On the back of a robot's base sits a steel box with a circuit board and cable ends. It needs a lid that also carries both cable connectors, to IP65.

The box is 250 mm wide over its sides and 244 mm high, and stands 110 mm out from a drum of 442 mm radius. The datum is the lower end of the front's centre line. Closed M5 nuts sit at ±100 mm across and at heights of 17 and 227 mm. A foam gasket 3 mm thick, pressed to 2 mm, lies between.

The motor connector is centred 14 mm to one side at a height of 100 mm. Its insert is 34 × 110 mm and its four M4 screws are at ±16 and ±65 mm from its centre. The data connector is 72 mm to the other side at the same height, 24 mm round, with four M4 at ±18 mm. The lid must be earthed. Make 400 a year.

Heavy plugs are pushed and pulled on this lid, and the gasket needs even pressure. I use 3 mm DC01 sheet, cut by laser and folded into a U.

The front is 266 mm wide, and its two side flanges reach 123 mm back over the box. They stiffen the front between the screws and shield the joint's two sides from a direct jet. There are 5 mm between each flange and the box's side, and the flanges end clear of the curved drum.

A 35 × 112 mm window and a 26 mm hole let the inserts through. Round them are eight holes for self-clinching M4 nuts with closed ends, so no water follows the threads. Another hole takes a clinched M6 earth stud. These seats are reamed after folding, as clinched parts need a close hole.

Four 5.5 mm holes take the lid's own screws. Powder coating finishes it.

The model, in build123d:

```python
"""Box lid.

The origin lies on the drum's axis, x points out through the lid's front and z points up.
The brief's datum, the lower end of the centre line on the box's front, is at (552, 0, 232).
"""

import math
from typing import NamedTuple
from build123d import *

X, Y, Z = Vector(1, 0, 0), Vector(0, 1, 0), Vector(0, 0, 1)
CLEAR = {3: 3.4, 4: 4.5, 5: 5.5, 6: 6.6, 8: 9, 10: 11, 12: 13.5, 16: 17.5, 20: 22, 24: 26}


def facing(way, x=0, y=0, z=0):
    """The plane through a point that looks along an axis."""
    return Plane((x, y, z), x_dir=Y if abs(way.X) > 0.5 else X, z_dir=way)


def back_of(plane, height=0):
    """The same plane, raised by height and looking the other way."""
    return Plane(plane.origin + plane.z_dir * height, x_dir=plane.x_dir, z_dir=-plane.z_dir)


DRUM_R = 442
PLATE_TOP = 596
HOOD_X, HOOD_Y, HOOD_FOOT, HOOD_TOP, HOOD_SHEET = (-392, -232), (-194, -304), PLATE_TOP + 4, 742, 3
BOX_WIDTH, BOX_Z, BOX_DEPTH, BOX_SHEET, BOX_LIP, BOX_HOLE_Z, BOX_STUD_Z = 244, (232, 476), 110, 3, 26, 305, (252, 456)
LID_WIDTH = 266
LID_GAP = 2
CLINCH_HOLES, HOSE_GLAND_D = {3: 4.2, 4: 5.4, 5: 6.4}, 63
BOARD_HOLES = (140, 70)
BOARD_Z = 398


def rounded(corners, plane=Plane.XY):
    """A closed outline through corners (u, v) or (u, v, radius)."""
    points, runs = [Vector(c[0], c[1]) for c in corners], []
    for k, corner in enumerate(corners):
        at, before, after = points[k], (points[k - 1] - points[k]).normalized(), (points[(k + 1) % len(points)] - points[k]).normalized()
        if len(corner) == 2:
            runs.append([at])
            continue
        half = math.radians(before.get_angle(after)) / 2
        reach, middle = corner[2] / math.tan(half), (before + after).normalized() * corner[2] * (1 / math.sin(half) - 1)
        runs.append([at + before * reach, at + middle, at + after * reach])
    runs, edges = [[plane.from_local_coords(p) for p in run] for run in runs], []
    for run, following in zip(runs, runs[1:] + runs[:1]):
        if len(run) == 3:
            edges.append(Edge.make_three_point_arc(*run))
        if (run[-1] - following[0]).length > 1e-5:
            edges.append(Edge.make_line(run[-1], following[0]))
    return Wire(edges)


def oblong(u0, v0, u1, v1, r):
    return [(u0, v0, r), (u1, v0, r), (u1, v1, r), (u0, v1, r)]


def grown(corners, by):
    """The outline moved outward; its corners run anticlockwise."""
    points, out = [Vector(c[0], c[1]) for c in corners], []
    for k, corner in enumerate(corners):
        a, b = (points[k] - points[k - 1]).normalized(), (points[(k + 1) % len(points)] - points[k]).normalized()
        p = points[k] + (a + b).cross(Z) * by / (1 + a.dot(b))
        out.append((p.X, p.Y, *(max(r + math.copysign(1, a.cross(b).Z) * by, 1) for r in corner[2:])))
    return out


def turned(profile, plane=Plane.XY):
    """A profile (radius, height) revolved about the plane's normal."""
    return Solid.revolve(Face(rounded(profile, Plane(plane.origin, x_dir=plane.x_dir, z_dir=-plane.y_dir))), 360, Axis(plane.origin, plane.z_dir))


def disc(d, low, high, plane=Plane.XY, bore=0):
    return turned([(bore / 2, low), (d / 2, low), (d / 2, high), (bore / 2, high)], plane)


def slab(corners, low, high, plane=Plane.XY):
    return Solid.extrude(Face(rounded(corners, plane.offset(low))), plane.z_dir * (high - low))


HOOD_SCREWS = [Vector(HOOD_X[0] + 28, y, HOOD_FOOT) for y in (HOOD_Y[0] - 30, HOOD_Y[1] + 22)]


class Folded(NamedTuple):
    """A strip with parallel bends: the corners of its outer face, which turn anticlockwise, across plane, its holes and reamed seats (place, diameter), and its windows (place, width, height)."""

    corners: list
    plane: Plane
    width: float
    sheet: float
    holes: list
    seats: list = ()
    windows: list = ()


BOX_FACE = DRUM_R + BOX_DEPTH
LID_FACE = BOX_FACE + LID_GAP + BOX_SHEET
BOX_EARTHS, LID_EARTH = [facing(Z, DRUM_R + 56, y, BOX_Z[0]) for y in (80, -80)], facing(-X, LID_FACE, -72, 428)
LID_SCREWS = [(y, z) for y in (-100, 100) for z in (BOX_Z[0] + BOX_LIP - 9, BOX_Z[1] - BOX_LIP + 9)]
BOARD_SCREWS = [(y * BOARD_HOLES[0] / 2, BOARD_Z + z * BOARD_HOLES[1] / 2) for y in (-1, 1) for z in (-1, 1)]
MOTOR_PORT, DATA_PORT = facing(X, LID_FACE, 14, 332), facing(X, LID_FACE, -72, 332)
MOTOR_PORT_SCREWS, DATA_PORT_SCREWS = [(y, z) for y in (-16, 16) for z in (-65, 65)], [(y, z) for y in (-18, 18) for z in (-18, 18)]
PORT_NUTS = [port.shift_origin(port.from_local_coords(p)) for port, points in ((MOTOR_PORT, MOTOR_PORT_SCREWS), (DATA_PORT, DATA_PORT_SCREWS)) for p in points]
STRIPS = {
    "Connector box": Folded([(BOX_FACE, BOX_Z[1] - BOX_LIP), (BOX_FACE, BOX_Z[1]), (DRUM_R, BOX_Z[1]), (DRUM_R, BOX_Z[0]), (BOX_FACE, BOX_Z[0]), (BOX_FACE, BOX_Z[0] + BOX_LIP)], facing(-Y, y=BOX_WIDTH / 2), BOX_WIDTH, BOX_SHEET,
                            [(facing(-X, DRUM_R, 0, BOX_HOLE_Z), HOSE_GLAND_D + 0.5)],
                            [*((facing(-X, DRUM_R, 0, z), 6) for z in BOX_STUD_Z), *((back_of(plane), 6) for plane in BOX_EARTHS), *((facing(-X, DRUM_R, y, z), CLINCH_HOLES[3]) for y, z in BOARD_SCREWS), *((facing(X, BOX_FACE, y, z), CLINCH_HOLES[5]) for y, z in LID_SCREWS)]),
    "Box lid": Folded([(DRUM_R - 8, -LID_WIDTH / 2), (LID_FACE, -LID_WIDTH / 2), (LID_FACE, LID_WIDTH / 2), (DRUM_R - 8, LID_WIDTH / 2)], Plane.XY.offset(BOX_Z[0]), BOX_Z[1] - BOX_Z[0], BOX_SHEET,
                      [*((facing(X, LID_FACE, y, z), CLEAR[5]) for y, z in LID_SCREWS), (DATA_PORT, 26)], [*((place, CLINCH_HOLES[4]) for place in PORT_NUTS), (back_of(LID_EARTH), 6)], [(MOTOR_PORT, 35, 112)]),
    "Cable hood": Folded([(HOOD_X[1], HOOD_TOP - 56), (HOOD_X[0] + 74, HOOD_TOP), (HOOD_X[0], HOOD_TOP), (HOOD_X[0], HOOD_FOOT), (HOOD_X[0] + 48, HOOD_FOOT)], facing(-Y, y=HOOD_Y[0]), HOOD_Y[0] - HOOD_Y[1], HOOD_SHEET,
                         [(facing(-Z, *point), 9) for point in HOOD_SCREWS])}
strip = STRIPS["Box lid"]

inner = grown(strip.corners, -strip.sheet)
for end, (a, b) in ((0, strip.corners[:2]), (-1, strip.corners[-2:])):
    inner[end] = tuple(Vector(strip.corners[end]) + Z.cross(Vector(b) - Vector(a)).normalized() * strip.sheet)[:2]
bent = lambda points, r: [points[0], *((*p, r) for p in points[1:-1]), points[-1]]
with BuildPart() as piece:
    add(slab(bent(strip.corners, 2.5 * strip.sheet) + bent(inner, 1.5 * strip.sheet)[::-1], 0, strip.width, strip.plane))
    add([disc(d, -strip.sheet - 0.5, 0.5, plane) for plane, d in [*strip.holes, *strip.seats]] + [slab(oblong(-w / 2, -h / 2, w / 2, h / 2, 2), -strip.sheet - 0.5, 0.5, plane) for plane, w, h in strip.windows], mode=Mode.SUBTRACT)

result = piece.part
```
